- Stiffens the corner between the side wall and the base plate of a 2.3 t rotary table. Both neighbours are S235 plate.
- Datum: the corner where the wall's upright outer face meets the base plate's top. The base runs 125 mm out from there.
- Three levelling screws stand 65 mm out from the wall, 200 mm apart. Their nuts measure 64 mm over the corners and need a spanner.
- One gusset is centred 97 mm to each side of the middle screw.
- A removable cover hangs on the wall above; its lower edge is 219 mm over the base.
- Load on this side's screws: half of 3300 kg with workpiece, 16 kN; a 9 kN cut 1.17 m up, over a 1.14 m stance, 9 kN; off-centre load, 1 kN; together 26 kN.
- Chips, coolant, and hands near the free edges.
- 24 a year.

The screws push up on a base plate that overhangs the wall by 125 mm, so the overhang needs a rib that ties it to the wall. A triangle of S235 does it, flame-cut from 70 mm plate and welded along its two square edges.

It runs out to the edge of the base and 210 mm up the wall, which leaves 9 mm under the cover. The cover can then be taken off without touching it.

Between the nuts, the 70 mm thickness leaves 30 mm on one side and 36 mm on the other for a spanner. Stress is slight: 26,000 × 65 N mm on two ribs of 70 × 210 mm is 1.6 MPa. The rib is there for stiffness.

The top ends in a 5 mm flat, because a sharp point would burn away in cutting and welding. The sloping and top edges are broken by 0.5 mm, since hands reach them. The welded edges are left square.

CAD program (build123d, mm):

```python
"""Short gusset."""

from build123d import *

BASE_HALF = 630
BASE_TOP = 65
FOOT_HALF = 505
EDGE_BREAK = 0.5
GUSSET_T = 70
GUSSET_TOP = 368
GUSSET_LAND = 5
SHORT_GUSSET_TOP = 275  # on the far side, under the access cover


def outline_on(plane, corners):
    """A polygon; a third number rounds that corner."""
    with BuildSketch(plane, mode=Mode.PRIVATE) as outline:
        Polygon(*[c[:2] for c in corners], align=None)
        for c in corners:
            if len(c) > 2:
                fillet(outline.vertices().sort_by_distance((*c[:2], 0))[0], c[2])
    return outline.sketch


def slab(corners, start, end, plane=Plane.XY, mode=Mode.ADD):
    """Extrudes an outline between two heights over a plane."""
    extrude(outline_on(plane.offset(start), corners), end - start, dir=plane.z_dir, mode=mode)


GUSSET_OUTLINE, SHORT_GUSSET_OUTLINE = ([(0, 0), (BASE_HALF - FOOT_HALF, 0), (GUSSET_LAND, top - BASE_TOP), (0, top - BASE_TOP)] for top in (GUSSET_TOP, SHORT_GUSSET_TOP))


def gusset_plate(piece, corners):
    slab(corners, -GUSSET_T / 2, GUSSET_T / 2)
    chamfer(piece.edges().filter_by(Axis.Z, reverse=True).filter_by(lambda edge: min(edge.center().X, edge.center().Y) > EDGE_BREAK), EDGE_BREAK)  # those that are not welded


with BuildPart() as piece:
    gusset_plate(piece, SHORT_GUSSET_OUTLINE)

result = piece.part
```
